Under each seat rail of a folding chair hangs a pivot for the brace that holds the chair's front to width. Design the piece between rail and pivot.

- The rail is a 22 mm round steel tube with its axis 29 mm above the pivot.
- The pivot is a 6 mm rivet across the chair. A U-shaped yoke, 25 mm wide, swivels on it with its web flat against the inner side of this part.
- With a 150 kg sitter the yoke pushes outward, across the chair, with an estimated 650 N at the pivot.
- The seat's cloth has a window 40 mm long, measured along the rail, for this part to pass through.
- It is used outdoors. The factory needs 120,000 a year and has few skilled welders.

The push acts 18 mm below the rail's underside and bends the part across its thickness. A flat S355 plate, 36 mm long and 5 mm thick, has 36 × 5² / 6 = 150 mm³ at the weld. The stress is 650 × 18 / 150 = 78 MPa.

A flat plate gives the yoke's web a plain face to turn on. Its straight top edge meets the tube's underside and takes a simple weld along both sides, which needs little skill in a jig. The 36 mm length fits the cloth's window with 2 mm to spare at each end.

The lower corners are rounded to 12.5 mm, the yoke's own half width. The 6.3 mm hole keeps 9.3 mm of metal below it. The piece is blanked and tumbled, then powder coated together with the rail.

CAD program (FreeCAD, mm):

```python
"""Yoke lug. Hangs under the seat rail, and carries the upper yoke."""

import FreeCAD as App
import Part
from FreeCAD import Vector

RAIL_TUBE = (22, 2)
HOLE_6 = 6.3
YOKE_DROP = 29
YOKE_R = 12.5
LUG, LUG_WIDTH = 5, 36

lug = Part.makeBox(
    LUG_WIDTH,
    YOKE_R + YOKE_DROP - RAIL_TUBE[0] / 2,
    LUG,
    Vector(-LUG_WIDTH / 2, -YOKE_R, -LUG / 2),
)
lower_corners = [
    e for e in lug.Edges
    if e.BoundBox.XLength < 0.01 and e.BoundBox.YMax < -YOKE_R + 0.01
]
lug = lug.makeFillet(YOKE_R, lower_corners)
lug = lug.cut(Part.makeCylinder(HOLE_6 / 2, LUG + 2, Vector(0, 0, -LUG / 2 - 1)))

result = lug
Part.show(result)
```
